Wanted: the front half of a figure's thigh, one shape for both legs. The datum is the hip axis at mid-thigh, with x across, y up and z forward.

- Back half: meets it at z 0 with 2 mm pins, 3.5 mm long, at (0, 6.3) and (±6, -19.8).
- Soft bushes, 7 mm square and 5 mm long, lie along x at (0, 0) and (6.9, -26), half in each shell.
- Hip: 9.4 mm trunnions enter both sides up to x ±9.5. A 4 mm peg runs along the axis from side to side, through the bush. Fixed faces stand at x ±11.1, and the torso comes within 11.4 mm of the axis.
- Shin: a neck 5.6 mm wide and 8.4 mm deep swings about y -26 and must stop at 20°. Below the neck the shin widens, 7.8 mm from that axis. Its 4 mm peg also needs a hard seat on the -x side.
- Knee pad: sits at z 7.5 below y -15.6, with 2 mm pins at (±6, -19.8) reaching back to z 4.
- Bushes slip at up to 125 N mm; weight 2 N. 20,000 a year.

Splitting the thigh through both axes lets the bushes drop into half pockets, so each shell is a plain ABS moulding parted at the seam, with 1.5 mm walls.

- The shell is 22 mm wide, which leaves 0.1 mm beside each fixed face. Its top is rounded to 11 mm, clear of the torso.
- The trunnion bores are 9.66 mm, which leaves 0.13 mm all round. A bush has only 0.06 mm a side in its pocket, so it bears first: it holds the pose and also carries the 2 N, a mere 0.1 N/mm² over 4 x 5 mm of peg. The hard sides catch harder pushes.
- The pockets are 7.12 mm wide, too close for a square bush to turn.
- A 6 mm slot takes the shin's neck. Its end is cut at 20° and is the stop, so no extra piece is needed. Beside it a 1.2 mm web with a 4.2 mm bore seats the second peg.
- Below a step the front drops back to 7.5 mm for the pad. The pad's pins and the back half's pins share two bosses from opposite ends, 0.5 mm apart.

CAD program (CadQuery, mm):

```python
"""Thigh front."""

import math
import cadquery as cq

WALL = 1.5
THIN = 1.2
DRAFT = 1
RIB_DRAFT = 0.6
LEAD_IN = 0.3
CRUSH = 0.2  # a pin is so much larger than the circle inside its socket's crush ribs: twice a moulding's tolerance
SNUG = 0.06  # a side, round what is trapped between two shells
PLAY = 0.2
PIN = 2
BOSS = 4.2
GRIP = 2.8  # the straight part of a long pin or seat; the rest has draft
PEG = 4
BUSH = 7
BUSH_LENGTH = 5
CRADLE_WALL = 1.2
HIP_HEIGHT = 56
PAD_HEIGHT = 40.5
KNEE_HEIGHT = 30
TRUNNION = 9.4  # one enters the thigh at each side and catches hard pushes
THIGH_HALF, THIGH_R, THIGH_CREASE, THIGH_DEPTH, THIGH_EDGE = 11, 11, 8, 10.3, 0.8
THIGH_STEP, KNEE_Y = PAD_HEIGHT - HIP_HEIGHT, KNEE_HEIGHT - HIP_HEIGHT
KNEE_R = 7.5
THIGH_PIN, PAD_PINS = (0, 6.3), [(-6, -19.8), (6, -19.8)]
KNEE_BUSH_X = 6.9
TONGUE_HALF = 2.8
TONGUE_R = 4.2
LEG_SWING = 20


def rise(run, angle=DRAFT):
    return abs(run) * math.tan(math.radians(angle))


def polar(radius, angle):
    return radius * math.cos(math.radians(angle)), radius * math.sin(math.radians(angle))


def both_sides(*corners):
    return [*corners, *[(-x, y) for x, y in reversed(corners)]]


def pull(start_outline, start, end_outline, end):
    """A solid with flat walls from an outline at the level start to a smaller one at the level end."""
    first = [cq.Vector(x, y, start) for x, y in start_outline]
    last = [cq.Vector(x, y, end) for x, y in end_outline]
    walls = [[first[i - 1], first[i], last[i], last[i - 1]] for i in range(len(first))]
    faces = [cq.Face.makeFromWires(cq.Wire.makePolygon(points, close=True)) for points in (first, last, *walls)]
    return cq.Solid.makeSolid(cq.Shell.makeShell(faces))


def rib(length, width, top, root):
    """A rib or pad that has these sizes at its top and thickens toward its root."""
    more = rise(top - root, RIB_DRAFT)
    return (
        cq.Workplane("back", origin=(0, 0, root))
        .rect(length + 2 * more, width + 2 * more)
        .extrude(root - top, taper=RIB_DRAFT)
    )


def turned(*profile):
    """A solid turned about Z from the corners (radius, level)."""
    return cq.Workplane("XZ").polyline(profile).close().revolve(360, (0, 0, 0), (0, 1, 0))


def boss(diameter, top, root):
    return turned((0, top), (diameter / 2, top), (diameter / 2 + rise(top - root, RIB_DRAFT), root), (0, root))


def ribbed(inset=0):
    """A faceted hole that clears its pin, with a crush rib on every other facet. Only the ribs yield, so the boss doesn't crack."""
    ribs = 4
    flat = (PIN + PLAY) / 2 - inset
    high = (PLAY + CRUSH) / 2 + (math.sqrt(2) - 1) * inset
    corner = rise(flat, 90 / ribs)
    facet = [(flat, -corner), (flat, -high), (flat - high, 0), (flat, high), (flat, corner)]
    turns = [polar(1, 360 * k / ribs) for k in range(ribs)]
    return [(x * c - y * s, x * s + y * c) for c, s in turns for x, y in facet]


def ribbed_seat(mouth, floor):
    way, r = math.copysign(1, floor - mouth), PIN / 2
    neck = mouth + way * GRIP
    grip = cq.Workplane("XY", origin=(0, 0, mouth)).polyline(ribbed()).close().extrude(way * GRIP)
    throat = pull(ribbed(), neck, ribbed(rise(floor - neck, RIB_DRAFT)), floor)
    lead_in = turned((0, mouth), (r + 0.15, mouth), (r - 0.15, mouth + way * LEAD_IN), (0, mouth + way * LEAD_IN))
    return grip.union(throat).union(lead_in)


def rod(diameter, x0, x1):
    """A round along X."""
    return cq.Workplane("YZ", origin=(min(x0, x1), 0, 0)).circle(diameter / 2).extrude(abs(x1 - x0))


def cradle(root):
    """Half the pocket of a bush that lies along X in the seam between two shells."""
    x, y = BUSH_LENGTH / 2 + SNUG, BUSH / 2 + SNUG
    pocket = cq.Workplane("XY").rect(2 * x, 2 * y).extrude(root, taper=RIB_DRAFT)
    return (
        rib(2 * (x + CRADLE_WALL), 2 * (y + CRADLE_WALL), 0, root)
        .cut(pocket)
        .union(rib(THIN, 2 * (y + PLAY), BUSH / 2 + SNUG, root))
        .cut(rod(PEG + 2 * PLAY, -2 * x, 2 * x))
    )


def plain_seat(root):
    """Half the bearing of the peg that has no bush."""
    return rib(CRADLE_WALL, 2 * PEG, 0, root).cut(rod(PEG + PLAY, -PEG, PEG))


def thigh_form(inset=0):
    r, front, depth, knee, step = THIGH_R - inset, THIGH_CREASE - inset, THIGH_DEPTH - inset, KNEE_R - inset, THIGH_STEP + inset
    crease = (front, math.sqrt(r**2 - front**2))
    heel, calf, half = (-depth, crease[1]), (-depth, THIGH_STEP + 4), THIGH_HALF - inset
    hollow_x, hollow_y = polar(knee, 191)
    hollow = (hollow_x, KNEE_Y + hollow_y)
    crease_angle = math.degrees(math.atan2(crease[1], crease[0]))

    # the side view, drawn as (Z, Y)
    wire = (
        cq.Workplane("XY")
        .moveTo(knee, KNEE_Y)
        .lineTo(knee, step)
        .lineTo(depth, step + rise(depth - knee))
        .lineTo(*crease)
        .threePointArc(polar(r, (crease_angle + 90) / 2), (0, r))
        .tangentArcPoint(heel, relative=False)
        .lineTo(*calf)
        .lineTo(*hollow)
        .threePointArc((0, KNEE_Y - knee), (knee, KNEE_Y))
        .close()
        .val()
    )
    side = cq.Sketch().face(wire)
    for corner, radius in ((crease, 1), (heel, max(2 - inset, 1)), (calf, 30), (hollow, knee - 1)):
        side = side.vertices(cq.NearestToPointSelector((*corner, 0))).fillet(radius).reset()

    # the view from above, drawn as (X, Z)
    above = (
        cq.Workplane("XZ", origin=(0, KNEE_Y - 10, 0))
        .polyline(both_sides((half - rise(THIGH_R), -THIGH_R), (half, 0), (half - rise(THIGH_R), THIGH_R)))
        .close()
        .extrude(-(THIGH_R + 1 - (KNEE_Y - 10)))
    )
    form = (
        cq.Workplane("ZY", origin=(THIGH_HALF + 1, 0, 0))
        .placeSketch(side)
        .extrude(2 * (THIGH_HALF + 1))
        .intersect(above)
    )
    if not inset:
        form = (
            form.edges()
            .filter(lambda e: abs(e.Center().x) > half - 1 and e.Center().y > 0 and abs(e.Center().z) > 1)
            .fillet(THIGH_EDGE)
        )
    return form


root, gap = THIGH_R, TONGUE_HALF + PLAY

fittings = (
    cradle(root)
    .union(cradle(root).translate((KNEE_BUSH_X, KNEE_Y, 0)))
    .union(plain_seat(root).translate((-gap - 0.1 - CRADLE_WALL / 2, KNEE_Y, 0)))
)
for x, y in [THIGH_PIN, *PAD_PINS]:
    fittings = fittings.union(boss(BOSS, 0, root).translate((x, y, 0)))
fittings = fittings.cut(ribbed_seat(0, root).translate((*THIGH_PIN, 0)))
fittings = fittings.intersect(thigh_form(WALL / 2))

front_half = cq.Workplane("XY").box(60, 100, 30, centered=(True, True, False))
part = thigh_form().cut(thigh_form(WALL)).intersect(front_half).union(fittings)
for way in (-1, 1):
    part = part.cut(rod(TRUNNION + PLAY + SNUG, way * (THIGH_HALF - 2 * WALL), way * (THIGH_HALF + 1)))

near, far = polar(TONGUE_R, LEG_SWING), polar(2 * KNEE_R, LEG_SWING - 90)
slot = (
    cq.Workplane("ZY", origin=(gap, KNEE_Y, 0))
    .polyline(both_sides((near[0] + far[0], near[1] + far[1]), near))
    .close()
    .extrude(2 * gap)
)
part = part.cut(slot)  # the slot's ends stop the shin

for mouth in (0, KNEE_R):
    for x, y in PAD_PINS:
        part = part.cut(ribbed_seat(mouth, KNEE_R / 2).translate((x, y, 0)))

result = part
```
